This part is the bed of a ball screw stage and carries everything else. Heights are from its underside, lengths from its motor end.

- Rail: 12 wide, on the centre line, seat at 13.5. Ten M3 screws every 25 mm from 61.
- Guide block: 27 wide, running from 16.5 to 26.5 high. The carriage passes at 25.
- Bearing block: foot 27 wide, from 1 to 41, sole at 15, with a 12 mm tongue in the rail's seat. M4 screws at 12 and 26, 9 either side; a 3 mm dowel at 36, 9 to one side.
- End plates, 305 apart: M4 screws 33 apart at 10 high, 3 mm dowels 35 apart at 3.5.
- Customer's bed: M4 screws with 7 mm square nuts, in two rows 20 apart, anywhere along.
- Switches: two, M3 with 5.5 mm square nuts, anywhere along the side of the bearing block's dowel. Four nuts are slid into that slot before the plates go on.

Thrust is 376 N, 1,130 in a stall, at 42 high. Indoors; 5,000 a year.

Nearly everything here runs the full length, so I extrude it in 6063-T6. A year's 1.5 km spreads the die's cost.

The section is 42 × 24 mm, with a channel 28 wide that gives the guide block 0.5 a side. The walls are 7 thick, with 3.1 left behind the switch slots. Slots for the bed's nuts, the switch nuts and the rail's sliding nuts are in the die, and so are two 3.3 mm holes that are tapped M4 at each end for the plates.

An extruded floor isn't true enough for a rail, so I mill a seat 12.05 wide and 1.5 deep. It also centres the bearing block's tongue. That block's four M4 threads run 9.8 mm down into the bottom slots.

The end plates close the slots, so each bottom slot has a 10.5 mm round entry for nuts at mid-length; no screw can clamp there. The switch slots have no entry: the four nuts must be in before the plates go on, and the slot on the other side stays empty. The dowel holes are a press fit.

The model, in FreeCAD:

```python
"""Base. Its origin is on the centre line of the underside, at the motor end; z runs along it, y up and x across.

In the names, X stands for lengths from the motor end and Z for heights.
"""

import math

import FreeCAD as App
import Part
from FreeCAD import Vector

STROKE, CARRIAGE_L = 200, 60
OVERTRAVEL = 2  # past each end of the stroke, before metal meets
WIDTH = 42  # base, support block, end plate and carriage
EDGE = 0.3  # broken edges and lead-ins
DIE_R = 0.4  # corners of the extrusions
SLIP = 0.05  # play of a register
TAP_DRILL = {2.5: 2.05, 3: 2.5, 4: 3.3}
BASE_H = 24
CHANNEL_W = 28
FLOOR_Z, RAIL_SEAT_Z = 15, 13.5
SIDE_SLOT_Z = 17.5
SIDE_SLOT = (3.5, 1.3, 5.8, 2.6)  # mouth, lip, width and depth of the room behind it: for M3 square nuts
RAIL_SLOT = (3.5, 1.5, 7.4, 3.6)  # for the rail's sliding nuts
BOTTOM_SLOT, BOTTOM_SLOT_PITCH = (4.5, 1.6, 7.4, 3.6), 20  # for the host's M4 square nuts
NUT_ENTRY = (10.5, 2.5)  # lets those nuts in, since the plates close the slots' ends
PORT_PITCH, PORT_Z = 33, 10  # core holes that the plates are screwed to
PORT_THREAD_L = 14
DOWEL_D = 3
DOWEL_PITCH = 35
DOWEL_Z = 3.5
DOWEL_IN_BASE = 6
DOWEL_PRESS = 0.01
SUPPORT_X = 31
SUPPORT_T = 10
FOOT_HOLES_X, FOOT_HOLE_PITCH = (12, 26), 18
FOOT_DOWEL = (FOOT_HOLE_PITCH / 2, SUPPORT_X + SUPPORT_T / 2)  # across, along the base: it backs the screws against thrust
BASE_L = SUPPORT_X + SUPPORT_T + STROKE + 2 * OVERTRAVEL + CARRIAGE_L
RAIL_W = 12


def pair(pitch, y=0.0):
    return [(-pitch / 2, y), (pitch / 2, y)]


def bore(d, depth, position, direction, edge=EDGE):
    """A flat-bottomed bore with a lead-in, as a tool that goes in from position along direction."""
    hole = Part.makeCylinder(d / 2, depth, position, direction)
    lead_in = Part.makeCone(d / 2 + edge, d / 2, edge, position, direction)
    return hole.fuse(lead_in)


def t_slot(x, y, angle, mouth, lip, width, depth):
    """The corners of a T-slot that opens at (x, y) and goes in along +y, turned by angle."""
    place = App.Placement(Vector(x, y, 0), App.Rotation(Vector(0, 0, 1), angle))
    corners = [
        (-mouth / 2, 0),
        (-mouth / 2, lip),
        (-width / 2, lip),
        (-width / 2, lip + depth),
        (width / 2, lip + depth),
        (width / 2, lip),
        (mouth / 2, lip),
        (mouth / 2, 0),
    ]
    return [place.multVec(Vector(u, v, 0)) for u, v in corners]


def rounded(corners, r):
    """A closed wire through square corners, each rounded to r."""
    arcs = []
    for i, corner in enumerate(corners):
        back = (corners[i - 1] - corner).normalize()
        ahead = (corners[(i + 1) % len(corners)] - corner).normalize()
        middle = corner + (back + ahead) * (r * (1 - math.sqrt(0.5)))
        arcs.append((corner + back * r, middle, corner + ahead * r))
    edges = []
    for i, arc in enumerate(arcs):
        edges.append(Part.Arc(*arc).toShape())
        edges.append(Part.LineSegment(arc[2], arcs[(i + 1) % len(arcs)][0]).toShape())
    return Part.Wire(edges)


FOOT_HOLES = [(y, x) for x in FOOT_HOLES_X for y, _ in pair(FOOT_HOLE_PITCH)]  # across, along the base


def base_section():
    """The extrusion, before the rail's seat is milled."""
    mouth, lip, width, depth = RAIL_SLOT
    corners = [Vector(-WIDTH / 2, 0, 0)]
    for x, y in pair(BOTTOM_SLOT_PITCH):
        corners += t_slot(x, y, 0, *BOTTOM_SLOT)
    corners.append(Vector(WIDTH / 2, 0, 0))
    corners += t_slot(WIDTH / 2, SIDE_SLOT_Z, 90, *SIDE_SLOT)
    corners += [
        Vector(WIDTH / 2, BASE_H, 0),
        Vector(CHANNEL_W / 2, BASE_H, 0),
        Vector(CHANNEL_W / 2, FLOOR_Z, 0),
    ]
    corners += t_slot(0, FLOOR_Z, 180, mouth, lip + FLOOR_Z - RAIL_SEAT_Z, width, depth)
    corners += [
        Vector(-CHANNEL_W / 2, FLOOR_Z, 0),
        Vector(-CHANNEL_W / 2, BASE_H, 0),
        Vector(-WIDTH / 2, BASE_H, 0),
    ]
    corners += t_slot(-WIDTH / 2, SIDE_SLOT_Z, -90, *SIDE_SLOT)
    return Part.Face(rounded(corners, DIE_R))


base = base_section().extrude(Vector(0, 0, BASE_L))
for x, y in pair(PORT_PITCH, PORT_Z):
    base = base.cut(Part.makeCylinder(TAP_DRILL[4] / 2, BASE_L, Vector(x, y, 0)))

# seat of the size 12 rail
seat_w = RAIL_W + SLIP
base = base.cut(Part.makeBox(seat_w, BASE_H, BASE_L, Vector(-seat_w / 2, RAIL_SEAT_Z, 0)))

tools = []
for z, inward in ((0, Vector(0, 0, 1)), (BASE_L, Vector(0, 0, -1))):
    for x, y in pair(PORT_PITCH, PORT_Z):
        tools.append(Part.makeCylinder(4 / 2, PORT_THREAD_L, Vector(x, y, z), inward))
    for x, y in pair(DOWEL_PITCH, DOWEL_Z):
        tools.append(bore(DOWEL_D - DOWEL_PRESS, DOWEL_IN_BASE, Vector(x, y, z), inward))

down = Vector(0, -1, 0)
for across, x in FOOT_HOLES:  # M4, through to the bottom slots
    tools.append(Part.makeCylinder(4 / 2, FLOOR_Z - BOTTOM_SLOT[1] - 1, Vector(across, FLOOR_Z, x), down))
tools.append(bore(DOWEL_D - DOWEL_PRESS, DOWEL_IN_BASE, Vector(FOOT_DOWEL[0], FLOOR_Z, FOOT_DOWEL[1]), down))

for x, y in pair(BOTTOM_SLOT_PITCH):
    tools.append(Part.makeCylinder(NUT_ENTRY[0] / 2, NUT_ENTRY[1], Vector(x, y, BASE_L / 2), Vector(0, 1, 0)))

for tool in tools:
    base = base.cut(tool)

result = base.removeSplitter()
Part.show(result)
```
